At the front of an outdoor linear actuator, a 28 mm polished rod slides out through this part, which guides it and keeps water out to IP67. It closes a tube 64 mm round with a flat 44 mm wide raised to 38 mm above the axis; inside, the tube has four lugs bored to 45 mm, with M4 ports at 26 mm radius at 36, 144, 225 and 315°, and the ports lead into the sealed room. It must house a bush 32 mm across and 15 mm long, a 38 x 7 mm rod seal and a 38 mm wiper 4.5 mm deep, compress a 1.5 mm rubber gasket by about a fifth, and carry 200 N sideways from the rod; 5,000 are needed a year.

No thrust passes through here, only 200 N sideways, which is 0.5 MPa on the 28 x 15 mm bush. A die casting in A380 with a 5 mm flange is ample, and it forms the odd outline for nothing.

The bush sits in a spigot that reaches 18 mm back from the flange, into the tube, so the part stands out only 12 mm in front. Seal and wiper go in from the front. A 2 mm lip between the two bores stops the bush and backs the seal.

Only the tube's four lugs are bored, so the pilot is four pads facing them, milled to 44.95 mm. Feet 1.2 mm high round the screws meet the tube and limit the gasket's squeeze to 20 %. Pilot, feet and bush bore are cut in one set-up, which keeps the rod true to the tube. The screws take bonded seals under their heads, because their ports lead inside.

The model, in OpenSCAD:

```openscad
// Front cap. Z runs along the rod into the tube, from the flange's gasket face, so the front is at negative z; Y points to the tube's raised flat.

$fn = 180;
eps = 0.01;

STOCK = 0.5;  // on cast faces that are machined
LEAD_IN = 0.5;
M4_CLEAR = 4.5;
SLIP = 0.05;
PILOT_D = 45;
PILOT_L = 4;
PILOT_FIT = PILOT_D - SLIP;
TUBE_R = 32;
TUBE_FLAT_W = 44;
TUBE_TOP = 38;
TUBE_CORNER = 6.5;
TUBE_WAIST = 6;
PORT_R = 26;
PORT_ANGLES = [36, 144, 225, 315];
PORTS = [for (a = PORT_ANGLES) PORT_R * [cos(a), sin(a)]];
CAP_STOP_D = 7;  // feet round the screws limit the gasket's squeeze to 20 %
CAP_STOP_H = 1.2;
CAP_FLANGE = 5;
CAP_EAR = 3.2;
CAP_H = 12;
CAP_BOSS_R = 23;
CAP_SPIGOT_D = 41.5;
CAP_SPIGOT_L = 18;
CAP_LIP_D = 29.5;
CAP_LIP_L = 2;
CAP_PAD_W = 6.4;
SEAL_D = 38;
SEAL_GROOVE = 8;
WIPER_H = 4.5;
ROD_BUSH_D = 32;

CAP_SEAL_FLOOR = WIPER_H + SEAL_GROOVE - CAP_H;
CAP_BUSH_FLOOR = CAP_SEAL_FLOOR + CAP_LIP_L;  // a lip stops the bush and backs the seal
CAP_PILOT_END = CAP_STOP_H + PILOT_L;


// The arc of radius r that rounds corner p between its neighbours a and b.
function rounded(a, p, b, r, steps = 16) =
    let (
        u = (a - p) / norm(a - p),
        v = (b - p) / norm(b - p),
        half = acos(u * v) / 2,
        c = p + (u + v) / norm(u + v) * r / sin(half),
        s = p + u * r / tan(half) - c,
        start = atan2(s[1], s[0]),
        sweep = sign(cross(p - a, b - p)) * (180 - 2 * half)
    )
    [for (i = [0:steps]) let (t = start + sweep * i / steps) c + r * [cos(t), sin(t)]];

// A round piece, from the (diameter, z) corners of half its section.
module round_cutter(points) {
    rotate_extrude()
        polygon([for (p = points) [p[0] / 2, p[1]]]);
}

// A flat-bottomed bore with a lead-in, down from z = 0.
module bore(d, depth, lead = LEAD_IN) {
    round_cutter([[0, eps], [d + 2 * (lead + eps), eps], [d, -lead], [d, -depth], [0, -depth]]);
}

// A cone of diameter d at z = 0.
module core_pin(d, height, draft) {
    cylinder(h = height, d1 = d, d2 = d - 2 * height * tan(draft));
}

// A drafted boss of radius r, blended into the floor that it stands on.
module boss(r, height, draft = 2, root = 0.8) {
    top = [r - height * tan(draft), height];
    rotate_extrude()
        polygon(concat(
            [[0, -0.5], [r + root, -0.5], [r + root, 0]],
            rounded([r + root, 0], [r, 0], top, root),
            [top, [0, height]]
        ));
}

// The tube's outline at z = 0, drawn in by the draft angle towards the front.
module drafted_tube_outline(height, angle) {
    inset = height * tan(angle);
    corner_x = TUBE_FLAT_W / 2 - TUBE_CORNER;
    waist_x = TUBE_FLAT_W / 2 + TUBE_WAIST;
    waist_y = sqrt(pow(TUBE_R + TUBE_WAIST, 2) - pow(waist_x, 2));

    translate([0, 0, -height]) {
        cylinder(h = height, r1 = TUBE_R - inset, r2 = TUBE_R);

        hull()
            for (x = [-corner_x, corner_x], y = [TUBE_CORNER, TUBE_TOP - TUBE_CORNER])
                translate([x, y, 0])
                    cylinder(h = height, r1 = TUBE_CORNER - inset, r2 = TUBE_CORNER);

        // concave waists between the round and the raised flat
        for (side = [0, 1])
            mirror([side, 0, 0])
                difference() {
                    linear_extrude(height)
                        polygon([[0, 0], [waist_x, waist_y], [0, waist_y]]);
                    translate([waist_x, waist_y, -eps])
                        cylinder(h = height + 2 * eps, r1 = TUBE_WAIST + inset, r2 = TUBE_WAIST);
                }
    }
}

module flange() {
    difference() {
        drafted_tube_outline(CAP_FLANGE, 2.5);
        // the ear that covers the tube's raised flat is thinner than the round flange
        round_cutter([
            [2 * TUBE_R - 3, -CAP_FLANGE - eps], [2 * TUBE_R - 3, -CAP_FLANGE],
            [2 * TUBE_R + 1, -CAP_EAR], [100, -CAP_EAR], [100, -CAP_FLANGE - eps]
        ]);
    }
}

module dome() {
    base = [CAP_BOSS_R + 0.6, -CAP_FLANGE];
    difference() {
        rotate_extrude()
            polygon(concat(
                [[0, -CAP_FLANGE + eps], base + [0, eps], base],
                rounded(base, [CAP_BOSS_R - 0.8, -CAP_H], [0, -CAP_H], 1.2),
                [[0, -CAP_H]]
            ));
        // room for the screw heads
        for (p = PORTS)
            translate([p[0], p[1], -CAP_FLANGE + 2 * eps])
                mirror([0, 0, 1])
                    core_pin(8.2, CAP_H - CAP_FLANGE + 3 * eps, -3);
    }
}

module pilot_pad() {
    length = 5;
    inset = CAP_PILOT_END * tan(3);
    translate([PILOT_D / 2 + STOCK + 0.2 - length / 2, 0, 0])
        linear_extrude(CAP_PILOT_END, scale = [1 - 2 * inset / length, 1 - 2 * inset / CAP_PAD_W])
            square([length, CAP_PAD_W], center = true);
}

module cap_casting() {
    difference() {
        union() {
            flange();
            dome();
            boss(CAP_SPIGOT_D / 2, CAP_SPIGOT_L, 1.5, 0.5);
            for (p = PORTS)
                translate(p)
                    core_pin(CAP_STOP_D, CAP_STOP_H + STOCK, 5);
            // four pads are the pilot
            for (angle = PORT_ANGLES)
                rotate(angle)
                    pilot_pad();
        }
        round_cutter([
            [0, -CAP_H - eps], [SEAL_D - 0.5, -CAP_H - eps],
            [SEAL_D - 1.5, CAP_SEAL_FLOOR - STOCK], [CAP_LIP_D + 0.3, CAP_SEAL_FLOOR - STOCK],
            [CAP_LIP_D, CAP_BUSH_FLOOR + STOCK], [ROD_BUSH_D - 1.6, CAP_BUSH_FLOOR + STOCK],
            [ROD_BUSH_D - 0.5, CAP_SPIGOT_L + eps], [0, CAP_SPIGOT_L + eps]
        ]);
    }
}

module cap() {
    difference() {
        cap_casting();

        // seal and wiper, from the front
        translate([0, 0, -CAP_H])
            rotate([180, 0, 0])
                bore(SEAL_D, CAP_H + CAP_SEAL_FLOOR);

        // rod bush
        translate([0, 0, CAP_SPIGOT_L])
            bore(ROD_BUSH_D, CAP_SPIGOT_L - CAP_BUSH_FLOOR);

        // pilot and stop faces
        round_cutter([
            [PILOT_FIT, CAP_STOP_H], [2 * TUBE_R, CAP_STOP_H], [2 * TUBE_R, CAP_PILOT_END + eps],
            [PILOT_FIT - 2 * (LEAD_IN + eps), CAP_PILOT_END + eps], [PILOT_FIT, CAP_PILOT_END - LEAD_IN]
        ]);

        // screw holes
        for (p = PORTS)
            translate([p[0], p[1], -CAP_FLANGE - eps])
                cylinder(h = CAP_STOP_H + CAP_FLANGE + 2 * eps, d = M4_CLEAR);
    }
}

cap();
```
